- Holds a stretcher's battery pack, dry, under the bed; it is taken out by hand.
- Datum: middle of the underside; x toward the head, y left, z up.
- Pack 148 x 184 x 46 mm, centred at y = 13, on a 2 mm pad. A lid with a foam gasket presses on it.
- Frame hangers, 244 mm apart: M6 studs on both sides at x = 20 and -40, z = 38; an M6 screw on the right at x = -68, z = 20.
- Lid: six M4 screws at x = ±91, y = 0 and ±105.
- Head wall: 28 mm power outlet at y = -97, z = 25. Foot wall: 16 mm charge socket at y = -91, z = 25.
- Floor: 12 mm breather at (55, -97); fuse screws M4 at (±28, -92).
- 3.5 kg in all, 3 g bumps, mud and spray.
- 60 a year.

Sixty a year pay for no tooling, so the box is one laser-cut blank of 2 mm 5052-H32, an alloy that folds without cracking.

Without its flanges it measures 160 x 240 x 50 mm. Inside, pad and pack come to 48 mm, level with the rim, so the lid's gasket holds the pack down. A width of 240 leaves 4 mm between the hangers, enough to slide it in. The pack sits to one side and leaves a strip 39 mm wide for fuse and connectors.

The foot and head walls turn outward into 18 mm flanges for the lid screws; the side walls stay plain, because the hangers are there. The corners are open by 0.2 mm, and at the floor, where the bends end, by a notch 4 mm square. Sealant fills both, which avoids welding thin sheet.

Two millimetres is too thin to tap. Holes of 8.7 and 5.4 mm take M6 and M4 clinch nuts instead. The M6 nuts must be of the closed kind, or spray comes in through their threads; 12.7 mm long, they just fit in the 13 mm between the left wall and the pack. The fuse screws take bonded seals under the floor. The load, 3.5 kg x 3 g = 103 N over five fixings, is small.

The part in build123d (millimetres):

```python
"""Battery box."""

from build123d import *

SIDES = {"right": -1, "left": 1}
CLEAR = {3: 3.4, 4: 4.5, 5: 5.5, 6: 6.6, 8: 9}
BOX_W, SHEET, BEND_R, BOX_FLANGE, BOX_SEAM = 240, 2, 2, 18, 0.2
LID_SCREW_OUT = 11
LID_SCREW_SPAN = 105
BATTERY_BOX = (160, 50)
BATTERY_MOUNTS = ((20, 38), (-40, 38), (-68, 20))
CABLE_WAY_Y, CHARGE_Y, BATTERY_PORT_Z, SOCKET_D, OUTLET_D = 97, 91, 25, 16, 28
BREATHER_D = 12
BATTERY_BREATHER_X = 55
FUSE_AT = (0, -92)
FUSE_SPAN = 56
LOW, HIGH = (Align.CENTER, Align.CENTER, Align.MIN), (Align.CENTER, Align.CENTER, Align.MAX)
CORNER = BEND_R + SHEET
CLINCH = {4: (5.4, 7.9, 2), 6: (8.7, 11, 5)}  # shank, body, height


def pair(at, span, along_y=True):
    return [(at[0] + way * span / 2 * (not along_y), at[1] + way * span / 2 * along_y) for way in (-1, 1)]


def lid_holes(box):
    return [(way * (box[0] / 2 + LID_SCREW_OUT), k * LID_SCREW_SPAN) for way in (-1, 1) for k in (-1, 0, 1)]


FUSE_SCREWS = pair(FUSE_AT, FUSE_SPAN, False)
BATTERY_FLOOR = [(*at, CLEAR[4]) for at in FUSE_SCREWS] + [(BATTERY_BREATHER_X, -CABLE_WAY_Y, BREATHER_D + 0.2)]
BATTERY_WALLS = [(1, -CABLE_WAY_Y, BATTERY_PORT_Z, OUTLET_D + 0.2), (-1, -CHARGE_Y, BATTERY_PORT_Z, SOCKET_D + 0.2)]


def bend_section(centre, quarter, radius=BEND_R, thickness=SHEET):
    """A quarter bend of sheet; quarter gives the signs of the corner that it rounds."""
    outer = radius + thickness
    with BuildSketch() as bend:
        with Locations(centre):
            Circle(outer)
            Circle(radius, mode=Mode.SUBTRACT)
            Rectangle(outer, outer, align=[Align.MIN if way > 0 else Align.MAX for way in quarter], mode=Mode.INTERSECT)
    return bend.sketch


def side_mounts(mounts, side):
    """Both walls have the studs, and only the right one the screw."""
    return mounts if side == SIDES["right"] else mounts[:2]


box = BATTERY_BOX
mounts = BATTERY_MOUNTS
floor = BATTERY_FLOOR
walls = BATTERY_WALLS

length, height = box
x, y, inset = length / 2, BOX_W / 2, SHEET + BOX_SEAM
with BuildPart() as tray:
    Box(length - 2 * CORNER, BOX_W - 2 * CORNER, SHEET, align=LOW)
    for way in (-1, 1):
        extrude(Plane.XZ * bend_section((way * (x - CORNER), CORNER), (way, -1)), y - CORNER, both=True)
        extrude(Plane.YZ * bend_section((way * (y - CORNER), CORNER), (way, -1)), x - CORNER, both=True)
        extrude(Plane.XZ * bend_section((way * (x + BEND_R), height - CORNER), (-way, 1)), y - inset, both=True)
        with Locations((way * (x - SHEET / 2), 0, CORNER)):
            Box(SHEET, BOX_W - 2 * inset, height - 2 * CORNER, align=LOW)
        with Locations((way * (x + (BEND_R + BOX_FLANGE) / 2), 0, height)):
            Box(BOX_FLANGE - BEND_R, BOX_W - 2 * inset, SHEET, align=HIGH)
        with Locations((0, way * (y - SHEET / 2), CORNER)):
            Box(length - 2 * inset, SHEET, height - CORNER, align=LOW)
    with Locations(*lid_holes(box)):
        Hole(CLINCH[4][0] / 2)
    for side in SIDES.values():
        with Locations(Plane.XZ.offset(-side * y)), Locations(*side_mounts(mounts, side)):
            Cylinder(CLINCH[6][0] / 2, 4 * SHEET, mode=Mode.SUBTRACT)
    for u, v, d in floor:
        with Locations((u, v)):
            Hole(d / 2)
    for wall, v, z, d in walls:
        with Locations((wall * x, v, z)):
            Cylinder(d / 2, 4 * SHEET, rotation=(0, 90, 0), mode=Mode.SUBTRACT)

result = tray.part
```
